One motor drives both rollers of a pool cleaner through two belts side by side. Two of these pulleys, set back to back on the motor's shaft, drive one belt each. Datum: the plane where they meet.

- Shaft: 6 mm square, with its corners rounded to 7.95 mm diameter. Speed 66 rpm, peak torque 2.2 N·m, possibly all on one pulley.
- Belt: AT5, 8 mm wide, centred 8.1 mm from the datum. Its back lies 1.5 mm outside the pulley's teeth. The driven wheel has 25 teeth, should turn at about 40 rpm, and keeps the belt from moving toward the datum.
- A rubber track passes over the shaft with its inner face 13.5 mm from the axis. Teeth 3 mm wide hang 4 mm below that face, at the datum.
- A fixed bush begins 14.5 mm from the datum.
- Wet, ungreased; 40,000 a year.

Fifteen teeth turn the driven wheel at 39.6 rpm, and they are also the most that fit. The belt's back then runs at 12.8 mm radius, 0.7 mm under the track. Sixteen teeth would put it at 13.6 mm, against the rubber.

Toward the datum the pulley narrows to a 13 mm waist. The track's teeth hang down to 9.5 mm from the axis and clear it by 3 mm. The belt already has a wall on that side, so the only flange is on the outer end, 26 mm across. That leaves 0.5 mm under the track and still covers the belt's edge. A flange of 26.6 mm would leave 0.2 mm, and the play of the track's rollers can take that up.

Spread over all 13.5 mm of the square bore, 2.2 N·m makes about 18 MPa at the corners of the flats, which acetal bears, so no metal insert is needed. To spread it, the bore has no draft and measures 6.08 mm across the flats throughout; acetal comes off a polished core of this length. A draft of 0.55° would leave 0.17 mm beside each flat at the datum but 0.04 mm at the outer end, which would take the load first. With a third of the length bearing, the corners would see about 54 MPa, close to acetal's yield point of some 65 MPa.

A ring-shaped hollow from the outer end keeps the wall under the teeth even and limits sink. The mould parts at the flange, with the teeth drawn straight out of one half.

The part in FreeCAD (millimetres):

```python
"""Drive pulley. Half of the two-row pulley; z = 0 is the middle of the track."""

import FreeCAD as App
import Part
from FreeCAD import Vector
from math import hypot, pi, radians, sqrt, tan

lean, least = 1, 0.55  # degrees of draft: on walls, and on teeth
track_w = 27
groove_w, disc_t = 4, 1.9
belt_pitch = 5
belt_tooth = 1.2
drive_teeth = 15
drive_r = drive_teeth * belt_pitch / 2 / pi - 0.61
row_w = 8.4
drive_flange_d, drive_waist_d = 26, 13
shaft_square = 6
seal_track_d = 7.95  # across the shaft's rounded corners


def toothed(teeth, r, z, inset=0):
    """An AT5 pulley's section at height z, with its whole outline moved inwards by inset."""
    slope = (1.95 - 1.32) / (0.2 + belt_tooth)
    tip_r = r - inset
    root_x = r - belt_tooth - inset
    root_y = 1.32 + inset * (hypot(1, slope) - slope)

    # where the flank meets the tip circle
    c = root_y - slope * root_x
    k = 1 + slope**2
    tip_x = (sqrt(k * tip_r**2 - c**2) - slope * c) / k
    tip_y = slope * tip_x + c

    def turned(x, y, pitches):
        return App.Rotation(Vector(0, 0, 1), pitches * 360 / teeth).multVec(Vector(x, y, z))

    edges = []
    for i in range(teeth):
        a = turned(tip_x, -tip_y, i)
        b = turned(root_x, -root_y, i)
        c1 = turned(root_x, root_y, i)
        d = turned(tip_x, tip_y, i)
        middle = turned(tip_r, 0, i + 0.5)
        following = turned(tip_x, -tip_y, (i + 1) % teeth)
        edges += [
            Part.LineSegment(a, b).toShape(),
            Part.LineSegment(b, c1).toShape(),
            Part.LineSegment(c1, d).toShape(),
            Part.Arc(d, middle, following).toShape(),
        ]
    return Part.Wire(edges)


def squared(length, play=0):
    """The drive shaft with its four flats."""
    side = shaft_square + 2 * play
    shaft = Part.makeCylinder(seal_track_d / 2 + play, length)
    return shaft.common(Part.makeBox(side, side, length, Vector(-side / 2, -side / 2, 0)))


start, top, half = groove_w / 2 + disc_t, groove_w / 2 + disc_t + row_w, track_w / 2

waist = Part.makeCone(drive_waist_d / 2, drive_waist_d / 2 + start * tan(radians(lean)), start)
row = Part.makeLoft(
    [
        toothed(drive_teeth, drive_r, start, row_w * tan(radians(least))),
        toothed(drive_teeth, drive_r, top),
    ],
    True,
    True,
)
flange = Part.makeCylinder(drive_flange_d / 2, half - top, Vector(0, 0, top))
pulley = waist.multiFuse([row, flange]).removeSplitter()

recess = Part.Face(Part.makePolygon([
    Vector(6.4, 0, start + 2.2),
    Vector(8.1, 0, start + 2.2),
    Vector(8.3, 0, half),
    Vector(6.2, 0, half),
    Vector(6.4, 0, start + 2.2),
])).revolve(Vector(0, 0, 0), Vector(0, 0, 1), 360)
pulley = pulley.cut(recess)
pulley = pulley.cut(squared(half, 0.04))  # no draft, so that the flats bear over their whole length

result = pulley
Part.show(result)
```
